A servo's output gear needs a slim shaft below it, to guide its lower end, carry a free-running gear and turn the position sensor. Along the axis, with z 0 at the top of the gear deck:

- z 10.0 down to 5.4: socket in the acetal output gear, 1.17 mm, with a flat 0.92 mm across over its top 1.9 mm. The shaft must stay fast here.
- z 5.3 to 1.6: another gear spins on it, bore 1.24 mm.
- z 0 to −1.7: plain bearing in the ABS deck, bore 1.23 mm, pushing sideways with up to 14 N at stall.
- z −2.2 to −4.3: the sensor's rotor, a D-shaped hole 1.2 mm round and 0.93 mm across the flat. It takes no side load or thrust.

Sensor and gear must agree in angle. The line feeds parts by hand, quickly. 300,000 a year.

Bending decides the material. The deck pushes with 14 N about 6 mm below the output gear: 84 N mm over a 0.17 mm³ section is roughly 500 MPa. Hardened bearing steel carries that with a wide margin and gives both bores a hard, smooth journal.

The shaft is a plain 1.2 mm rod, 14 mm long, headed from wire, hardened and ground. It is 0.03 mm larger than the gear's socket, which gives the press fit.

Each end has a flat, 0.95 mm across and 2.1 mm long. The upper one clocks the shaft in the gear and the lower one turns the rotor. Both are ground in one holding, so they lie in one plane and the sensor's angle follows the gear's. The lower flat ends 0.2 mm under the deck's bearing, so the journal stays round.

The ends are alike, so it can't be fitted upside down. Chamfers of 0.15 mm lead it in.

CAD program (CadQuery, mm):

```python
"""Potentiometer shaft. Fast in the output gear, it carries the second gear, runs in the deck and turns the potentiometer. Both ends are alike.
Here z 0 is the lower end, 4 mm below the top of the gear deck."""

import cadquery as cq

POT_SHAFT_D = 1.2
POT_SHAFT_LONG = 14
POT_SHAFT_CHAMFER = 0.15
POT_FLAT = 0.95
POT_KEY_LONG = 2.1

shaft = (
    cq.Workplane("XY")
    .circle(POT_SHAFT_D / 2)
    .extrude(POT_SHAFT_LONG)
    .faces("<Z or >Z")
    .edges()
    .chamfer(POT_SHAFT_CHAMFER)
)
flats = (
    cq.Workplane("XY")
    .pushPoints([(0, POT_FLAT - POT_SHAFT_D / 2, z) for z in (0, POT_SHAFT_LONG)])
    .box(POT_SHAFT_D, POT_SHAFT_D, 2 * POT_KEY_LONG, centered=(True, False, True))
)

result = shaft.cut(flats)
```
